Long side of the frame that seals a vacuum chamber between a platen and a lid 9,020 long. Sizes are from the platen's top and edge.

- The lid's rim is 30.5 up and ends 10 outside the platen's edge.
- Belts lie on the platen from 80 inside the edge. Two layers, 0.5 in all, pass under the frame's end pieces, which butt against this bar's inner face.
- One silicone cord of 16 runs round the frame, its middle 25 inside the edge, with corners of radius 40. It needs 25% squeeze.
- M10 screws come down through the rim at 300, 15 from its edge, 30 in a row.
- They clamp a diaphragm that pushes back with 9 N/mm, 48 from the rim's edge, and a cord with 1.5 N/mm, 35 from it. The diaphragm is drawn over the bar's inner top edge.
- Air presses the bar down with 143 N/mm.
- 720 a year.

The bar must be straight and flat over 9 m. It starts as flat bar in S235 and is faced to 30.5, so that it stands on bare platen while the end pieces stand on the belts.

It is 60 wide: 50 on the platen, clear of the belts, and a heel of 10 under the rim. Beside the groove 29 of sole remain, which the air loads with 143 / 29 = 5 MPa.

The groove is 21 wide and 12 deep, which squeezes the cord by 4 of 16. It turns the corner into the end pieces, so it is milled after the frame is welded and relieved; a step at the joint would leak.

Each screw holds (9 x 48 + 1.5 x 35) x 300 / 15 = 9.7 kN, well within an M10. The threads are 16 deep and end above the groove's roof. A bevel of 5 spares the diaphragm. The bar stays unpainted in the vacuum.

CAD program (build123d, mm):

```python
"""Clamp side bar. Stands on the platen beside the belts; grooved below for the chamber seal, and tapped for the screws that draw it up to the lid's rim.

x = 0 is the seal's middle, 25 inside the platen's edge, and +x points outward; z = 0 is the top of the two belts, 0.5 above the platen's top.
"""

from build123d import *

PASS_Z = 1000
PLATEN_W = 2900
PLATEN_L = 9000
CLOTH_T = 0.25
CLAMP_BAR_W = 50
CLAMP_HEEL = 10
CHAMBER_H = 30
LID_L = PLATEN_L + 2 * CLAMP_HEEL
CLAMP_BAR_Z = PASS_Z + 2 * CLOTH_T
GRIP_IN = 13
SEAL_CORNER = 40
BAR_GROOVE_W = 21
BAR_GROOVE_DEPTH = 11.5
BAR_BEVEL = 5
CLAMP_PITCH = 300
CLAMP_SCREW_IN = 15
CLAMP_SCREW_D = 10
CLAMP_THREAD_L = 16
CLAMP_XS, CLAMP_YS = ([(k + 0.5) * CLAMP_PITCH for k in range(-half, half)] for half in (5, 15))
CUT = Mode.SUBTRACT
LEAD_IN = 1
ALONG_Y = Plane.XZ


def span(size, middle=0):
    return middle - size / 2, middle + size / 2


def block(xs, ys, zs, mode=Mode.ADD):
    """A box between two values on each axis."""
    with Locations(tuple(sum(ends) / 2 for ends in (xs, ys, zs))):
        Box(*(abs(b - a) for a, b in (xs, ys, zs)), mode=mode)


def axis_ends(*place):
    return [Vector(*(v[k] if isinstance(v, tuple) else v for v in place)) for k in (0, 1)]


def rod(d, x, y, z, mode=Mode.ADD):
    """A cylinder along the one axis that is given as (from, to)."""
    start, end = axis_ends(x, y, z)
    with Locations(Plane((start + end) / 2, z_dir=end - start)):
        Cylinder(d / 2, (end - start).length, mode=mode)


def drill(d, x, y, z):
    rod(d, x, y, z, CUT)


def tap(d, x, y, z):
    """A thread at its major diameter, with a lead-in at the end named first."""
    mouth, end = axis_ends(x, y, z)
    drill(d, x, y, z)
    with Locations(Plane(mouth, z_dir=end - mouth)):
        Cone(d / 2 + LEAD_IN, d / 2 - LEAD_IN, 2 * LEAD_IN, align=(Align.CENTER, Align.CENTER, Align.MIN), mode=CUT)


def track_size(grow, inset=0):
    """Width, length and corner radius of a line that runs round the chamber, inside that of its seals."""
    across = grow - 2 * inset - CLAMP_BAR_W
    return PLATEN_W + across, PLATEN_L + across, SEAL_CORNER - min(inset, GRIP_IN) + grow / 2


def seal_track(width, zs, mode=Mode.ADD, at=(0, 0), inset=0):
    with BuildSketch(Plane.XY.offset(zs[0])) as track:
        with Locations(at):
            for grow, how in ((width, Mode.ADD), (-width, CUT)):
                RectangleRounded(*track_size(grow, inset), mode=how)
    extrude(track.sketch, zs[1] - zs[0], mode=mode)


BEVEL = [(-CLAMP_BAR_W / 2, CHAMBER_H), (-CLAMP_BAR_W / 2, CHAMBER_H - BAR_BEVEL), (BAR_BEVEL - CLAMP_BAR_W / 2, CHAMBER_H)]
BAR_SCREW_OUT = CLAMP_BAR_W / 2 + CLAMP_HEEL - CLAMP_SCREW_IN  # from the seal's middle


def cut_bevel(plane, frame_size):
    """Breaks the edge that the diaphragm is drawn over."""
    with BuildSketch(plane) as corner:
        Polygon(*BEVEL, align=None)
    extrude(corner.sketch, frame_size / 2 - CLAMP_BAR_W, both=True, mode=CUT)


edge, sole = CLAMP_BAR_W / 2, PASS_Z - CLAMP_BAR_Z
with BuildPart() as bar:
    block((-edge, edge + CLAMP_HEEL), span(LID_L), (sole, CHAMBER_H))
    seal_track(BAR_GROOVE_W, (sole, BAR_GROOVE_DEPTH), CUT, (edge - PLATEN_W / 2, 0))
    cut_bevel(ALONG_Y, PLATEN_L)
    for y in CLAMP_YS:
        tap(CLAMP_SCREW_D, BAR_SCREW_OUT, y, (CHAMBER_H, CHAMBER_H - CLAMP_THREAD_L))

result = bar.part
```
